One of an encoder's signal contacts: it rubs on a turning code track and leads to the circuit board. Heights are from the board's top, x and y from the shaft axis.

The track faces down at height 4.0. It has metal spokes between radii 3.05 and 3.85 mm, flush with plastic, and turns both ways. Touch it at (-0.18, -3.50).

The part is held in a moulded base that ends at x 6.3; its top face there must be at 3.5. A window in the base, x -1.2 to 4.1 and y -4.0 to -2.9, leaves it free to be bent after moulding and to spring. A neighbouring contact occupies y above -0.85 from x 4.5 outward.

The lead enters a 1.0 mm hole at (8.1, -2.5) in a 1.6 mm board. It carries 0.5 mA at 5 V for 15,000 turns. Contact force should be 0.1 to 0.2 N. We make 1,000,000 a year.

Spring, contact and lead in one strip save two joints. Phosphor bronze, 0.15 mm thick and silver plated, does all three.

The finger is 0.4 mm wide, so it stays within the spokes' length. From the window's edge to the contact point it is 4.3 mm long. Bent 0.3 mm higher than it sits, it presses with about 0.14 N, and its root bears 0.14 x 4.3 / 0.0015 mm³ = 400 MPa, which wants spring temper. It is drawn in its working position.

The tip is a rounded crest with 35° slopes on both sides, so it rides over edges in either direction.

Inside the base, at x 5.4, a cross bar joins the finger to a strip 1.7 mm wide, which the plastic grips. That stays 0.8 mm from the neighbour. The strip bends down at x 8.1 with a 0.3 mm inside radius and narrows to a 0.8 mm leg. An embossed rib, 0.1 mm high, stiffens the leg for insertion. It is stamped in a lead frame and bent after moulding.

CAD program (FreeCAD, mm):

```python
"""Terminal A."""

import FreeCAD as App
import Part
from FreeCAD import Vector
from math import atan2, copysign, cos, pi, radians, sin

LEAD_L = 3.5
LEAD_PITCH, ENCODER_ROW = 2.5, 8.1
FLANGE_L = 13.2
FLANGE_Z = 4.2
PULSES = 15
ROTOR_Z = 4.0
BASE_W = 11.5
STRIP_T, STRIP_R, STRIP_W, LEG_W = 0.15, 0.3, 1.7, 0.8
LEG_RIB_W, LEG_RIB_H, LEG_RIB_Z = 0.2, 0.1, (-2.8, 2.4)
TERMINAL_Z, LEG_Z = 3.5, 1.9  # top face; where the leg narrows
ANCHOR_X = 5.4
WIPER_W, WIPER_ROOT, CREST_SLOPE, CREST_L = 0.4, 3.6, 35, 0.6  # formed through the windows after moulding
TRACK_R = 3.5
WIPER_ANGLE = 7.75 * 360 / PULSES / 2  # A and B lie 7 3/4 spoke pitches apart
WIPER_X, WIPER_Y = TRACK_R * cos(radians(WIPER_ANGLE)), TRACK_R * sin(radians(WIPER_ANGLE))


def beside(point, angle, distance):
    """The point at a distance to the left of a line that runs through a point at an angle."""
    return point[0] + distance * cos(angle + pi / 2), point[1] + distance * sin(angle + pi / 2)


def bent_strip(line, radius, thickness):
    """A strip, as wide as the base, that is bent along the corners of its middle line."""
    angles = [atan2(z1 - z0, x1 - x0) for (x0, z0), (x1, z1) in zip(line, line[1:])]
    bends = []  # centre, signed middle radius, and the angles at the start, middle and end of each bend
    for corner, a, b in zip(line[1:-1], angles, angles[1:]):
        r = copysign(radius + thickness / 2, b - a)
        middle = (a + b) / 2
        bends.append((beside(corner, middle, r / cos((b - a) / 2)), r, (a, middle, b)))

    upper, lower = thickness / 2, -thickness / 2
    outline = [[beside(line[0], angles[0], upper)]]  # single corners, and three points for each arc
    for centre, r, turn in bends:
        outline.append([beside(centre, angle, upper - r) for angle in turn])
    outline.append([beside(line[-1], angles[-1], upper)])
    outline.append([beside(line[-1], angles[-1], lower)])
    for centre, r, turn in reversed(bends):
        outline.append([beside(centre, angle, lower - r) for angle in reversed(turn)])
    outline.append([beside(line[0], angles[0], lower)])

    outline = [[Vector(x, BASE_W / 2, z) for x, z in points] for points in outline]
    edges = []
    for points, following in zip(outline, outline[1:] + outline[:1]):
        if len(points) == 3:
            edges.append(Part.Arc(*points).toShape())
        edges.append(Part.LineSegment(points[-1], following[0]).toShape())
    return Part.Face(Part.Wire(edges)).extrude(Vector(0, -BASE_W, 0))


def wiper_line():
    """Middle line (x, z) of an encoder terminal, from the wiper's tip over its crest to the end of the leg."""
    slope, z = radians(CREST_SLOPE), TERMINAL_Z - STRIP_T / 2
    crest = ROTOR_Z - STRIP_T - STRIP_R + (STRIP_R + STRIP_T / 2) / cos(slope)
    tip, knee = [(WIPER_X + side * CREST_L * cos(slope), crest - CREST_L * sin(slope)) for side in (-1, 1)]
    return [tip, (WIPER_X, crest), knee, (WIPER_ROOT, z), (ENCODER_ROW, z), (ENCODER_ROW, -LEAD_L)]


def wiper_plan(lead_y, wiper_y, bar_x):
    """Plan of an encoder terminal as an outline (x, y): wiper, cross bar, wide strip."""
    return [
        (-TRACK_R, wiper_y - WIPER_W / 2),
        (bar_x + WIPER_W, wiper_y - WIPER_W / 2),
        (bar_x + WIPER_W, lead_y - STRIP_W / 2),
        (FLANGE_L, lead_y - STRIP_W / 2),
        (FLANGE_L, lead_y + STRIP_W / 2),
        (bar_x, lead_y + STRIP_W / 2),
        (bar_x, wiper_y + WIPER_W / 2),
        (-TRACK_R, wiper_y + WIPER_W / 2),
    ]


TERMINAL_A = (wiper_line(), wiper_plan(-LEAD_PITCH, -WIPER_Y, ANCHOR_X), -LEAD_PITCH, LEG_Z)


def prism(points, direction):
    """A closed polygon, extruded."""
    return Part.Face(Part.makePolygon(points + points[:1])).extrude(direction)


def terminal(line, plan, lead_y, leg_z):
    """A strip bent along its middle line, cut to its plan above leg_z and to a narrow leg below."""
    outline = prism([Vector(x, y, leg_z) for x, y in plan], Vector(0, 0, FLANGE_Z))
    leg = Part.makeBox(
        STRIP_T, LEG_W, LEAD_L + leg_z, Vector(line[-1][0] - STRIP_T / 2, lead_y - LEG_W / 2, -LEAD_L)
    )
    return bent_strip(line, STRIP_R, STRIP_T).common(outline).fuse(leg)


def leg_rib(lead_y):
    """A rib on the outer face of the leg, with round ends and flanks at 45 degrees."""
    x0, x1 = ENCODER_ROW + STRIP_T / 2, ENCODER_ROW + STRIP_T / 2 + LEG_RIB_H
    foot, top = LEG_RIB_W / 2 + LEG_RIB_H, LEG_RIB_W / 2
    z0, z1 = LEG_RIB_Z[0] + LEG_RIB_W / 2, LEG_RIB_Z[1] - LEG_RIB_W / 2  # centres of the round ends

    bar = prism(
        [
            Vector(x0, lead_y - foot, z0),
            Vector(x1, lead_y - top, z0),
            Vector(x1, lead_y + top, z0),
            Vector(x0, lead_y + foot, z0),
        ],
        Vector(0, 0, z1 - z0),
    )
    profile = Part.makePolygon(
        [
            Vector(x0, lead_y, z1),
            Vector(x1, lead_y, z1),
            Vector(x1, lead_y + top, z1),
            Vector(x0, lead_y + foot, z1),
            Vector(x0, lead_y, z1),
        ]
    )
    upper_end = Part.Face(profile).revolve(Vector(x0, lead_y, z1), Vector(1, 0, 0), 180)
    lower_end = upper_end.rotated(Vector(x0, lead_y, (z0 + z1) / 2), Vector(1, 0, 0), 180)
    return bar.multiFuse([upper_end, lower_end]).removeSplitter()


def ribbed_terminal(line, plan, lead_y, leg_z):
    """An encoder terminal, whose thin leg is stiffened by an embossed rib."""
    rib = leg_rib(lead_y)
    recess = rib.translated(Vector(-STRIP_T, 0, 0))
    return terminal(line, plan, lead_y, leg_z).fuse(rib).cut(recess).removeSplitter()


result = ribbed_terminal(*TERMINAL_A)
Part.show(result)
```
